Patients using a breathing exerciser need to see whether they inhale too fast. This part hovers in an upright, clear tube through which the breath is drawn upward. Heights are from the lower stop.

- Lower stop: two thin fins, reaching to within 3 mm of the tube's axis.
- Tube bore: 21.1 mm at 0, 21.8 at 36, 23.8 at 72, 24.1 at 98.
- Guides from 35 to 99 leave 21.6 mm across.
- Upper stop: fins at 98, which meet the part's top edge.
- The top edge is the pointer. It must stand at 36 at rest, and hover there at about 130 mL/s and at 72 at about 520 mL/s.
- It must hold a steady 40 to 45 Pa across itself, since another indicator needs that suction to lift.
- Bright colour, light knocks at both stops, 500,000 a year at low cost.

The pressure held is weight over area. The guides allow a 21 mm rim with 0.3 mm to spare all round, so the area is 346 mm² and 42 Pa calls for 1.5 g. A thin cup in orange-red polypropylene gives that at 36 mm height, with a 0.7 mm wall and a 0.9 mm floor.

Only the rim should meter the air. It is 3.5 mm high and widest at its top edge, while the body below tapers from 19.2 to 17.6 mm and stays clear of the tube. The drag therefore acts at the top, above the centre of mass, and the cup hangs upright in the stream.

The taper also lets it leave an injection mould parted at the top of the rim, so no parting line crosses the metering face. The gate is in the middle of the floor. The foot has a 2 mm radius outside, and the cup lands on the fins with its flat bottom.

CAD program (CadQuery, mm):

```python
"""Float. A tapered cup; its rim meters the air."""

from math import radians, tan
import cadquery as cq

DRAFT = 1
FLOAT_H, FLOAT_RIM_D, FLOAT_RIM_H, FLOAT_TOP_D, FLOAT_FOOT_D, FLOAT_FOOT_R = 36, 21, 3.5, 19.2, 17.6, 2
FLOAT_WALL, FLOAT_FLOOR = 0.7, 0.9  # they set the float's weight


def slope(angle):
    return tan(radians(angle))


rim, top, low, neck = FLOAT_RIM_D / 2, FLOAT_TOP_D / 2, FLOAT_FOOT_D / 2, FLOAT_H - FLOAT_RIM_H
mouth, lean = rim - FLOAT_WALL, FLOAT_RIM_H * slope(DRAFT)
section = (
    cq.Sketch()
    .polygon([
        (0, 0), (low, 0), (top, neck - 1), (rim - lean, neck), (rim, FLOAT_H), (mouth, FLOAT_H),
        (mouth - lean, neck + FLOAT_WALL / 2), (top - FLOAT_WALL, neck - 1 + FLOAT_WALL / 2),
        (low - FLOAT_WALL, FLOAT_FLOOR), (0, FLOAT_FLOOR), (0, 0),
    ])
    .vertices(cq.selectors.NearestToPointSelector((low, 0, 0)))
    .fillet(FLOAT_FOOT_R)
    .reset()
    .vertices(cq.selectors.NearestToPointSelector((low - FLOAT_WALL, FLOAT_FLOOR, 0)))
    .fillet(FLOAT_FOOT_R - FLOAT_WALL)
    .reset()
)
cup = cq.Workplane("XZ").placeSketch(section).revolve(360, (0, 0, 0), (0, 1, 0))

result = cup
```
